At the foot of each swinging cage strap we need a buckle housing that catches the cage floor's front bar. Datum: the middle of that bar, 7 mm in diameter. The closing strap brings the housing on to it from the front.

- Strap: 25 x 2 mm, upright, centred over the bar, ending 6 mm above the datum, with a 3.1 mm hole at 37 mm.
- Hook: 20 mm wide, turning 28 degrees on a 3 mm pin, 8.5 mm in front of and 1.5 mm above the datum. Its thumb tab, 3 mm thick, reaches 16 mm up and should lie flush in front. When the hook is shut, a wing on each side of it stops under the housing, 10.5 mm below the datum, from 2 mm in front of it to 6 mm behind.
- Spring: 6 mm across, level, 10 mm up, between strap and hook.

The housing must find the bar even when the floor sags a little, then carry the floor's front edge: 74 N in a 3 g landing. It is used outdoors with gloves. 120 a year.

Pockets from three sides, a cross hole and flared jaws would need a costly mould with slides. At 120 a year, sintered PA12 makes them in one piece without tooling.

- **Jaws:** two lower jaws reach 11 mm behind the bar's middle and flare at 20 degrees, so they lift a sagging floor into the seat. The seat's radius is 3.8 mm, 0.3 more than the bar's.
- **Strength:** the 30 mm width leaves a 4.7 mm cheek on each side of the hook. Bending and pull beside the pin hole come to about 6 MPa at 74 N.
- **Strap:** it lies in a 25.6 mm recess and is held by one rivet at 37 mm. The recess takes the twist.
- **Hook room:** 20.6 mm wide. The wall behind the tab stops it at 28 degrees, so a hard thumb cannot overload the spring.
- **Spring:** it passes through a 6.6 mm hole in that wall and bears on the strap.

The model, in CadQuery:

```python
"""Catch body. Its flared jaws take the bar, which is the swinging strap's stop, and carry the floor's front edge."""

from math import cos, radians, sin, tan
import cadquery as cq

PRINT_PLAY = 0.3
SPRING_PIN_D = 3
LOWER_D = 7
STRAP_W = 25
STRAP_T = 2
BAR_SEAT = LOWER_D / 2 + PRINT_PLAY
CATCH_W, CATCH_H, CATCH_T, CATCH_FRONT, CATCH_FOOT, RIVET_Z, GATE_END = 30, 44, 7, -12.5, -10.5, 37, 6
HOOK_W, HOOK_PIN, HOOK_OPEN, TAB_TOP, TAB_T = 20, (-8.5, 1.5), 28, 16, 3
JAW_L = 11
JAW_FLARE = 20
HOOK_SPRING_D = 6
HOOK_SPRING_Z = 10


def pad(width, ys, zs):
    """A rectangular pocket; its width is about the middle."""
    (y0, y1), (z0, z1) = ys, zs
    return (
        cq.Workplane("XY", origin=(0, y0, z0))
        .box(width, y1 - y0, z1 - z0, centered=(True, False, False))
    )


def polar(r, angle, across=0):
    a = radians(angle)
    return r * cos(a) - across * sin(a), r * sin(a) + across * cos(a)


face, back, top = -STRAP_T / 2, STRAP_T / 2, -STRAP_T / 2 - CATCH_T
jaw = -BAR_SEAT - (JAW_L - 1.5) * tan(radians(JAW_FLARE))
side = [(back, CATCH_H), (top, CATCH_H), (top, TAB_TOP + 12), (CATCH_FRONT, TAB_TOP + 4), (CATCH_FRONT, CATCH_FOOT), (JAW_L, CATCH_FOOT), (JAW_L, jaw),
        (1.5, -BAR_SEAT), (PRINT_PLAY, -BAR_SEAT), (PRINT_PLAY, BAR_SEAT), (back, BAR_SEAT + 0.7)]
pressed = HOOK_PIN[0] + polar(CATCH_FRONT + TAB_T - HOOK_PIN[0], -HOOK_OPEN, TAB_TOP - HOOK_PIN[1])[0]

body = (
    cq.Workplane("YZ")
    .polyline(side).close()
    .extrude(CATCH_W / 2, both=True)
    .faces(">Z").edges("<Y").fillet(2)
    .faces("<Z").edges("<Y").fillet(2)
)
body = body.cut(cq.Workplane("YZ").center(PRINT_PLAY, 0).circle(BAR_SEAT).extrude(CATCH_W, both=True))
body = body.cut(pad(STRAP_W + 2 * PRINT_PLAY, (face, back), (GATE_END - PRINT_PLAY, CATCH_H)))
# Room for the hook; its tab stops on the wall behind, through which the spring reaches the strap
body = body.cut(pad(HOOK_W + 2 * PRINT_PLAY, (CATCH_FRONT, pressed), (0, TAB_TOP + 1)))
body = body.cut(pad(HOOK_W + 2 * PRINT_PLAY, (CATCH_FRONT, JAW_L), (CATCH_FOOT, BAR_SEAT)))
body = body.cut(cq.Workplane("XZ").center(0, HOOK_SPRING_Z).circle((HOOK_SPRING_D + 0.6) / 2).extrude(CATCH_T))
body = body.cut(cq.Workplane("YZ").center(*HOOK_PIN).circle(SPRING_PIN_D / 2).extrude(CATCH_W, both=True))
body = body.cut(cq.Workplane("XZ").center(0, RIVET_Z).circle(3.1 / 2).extrude(-CATCH_FRONT))

result = body
```
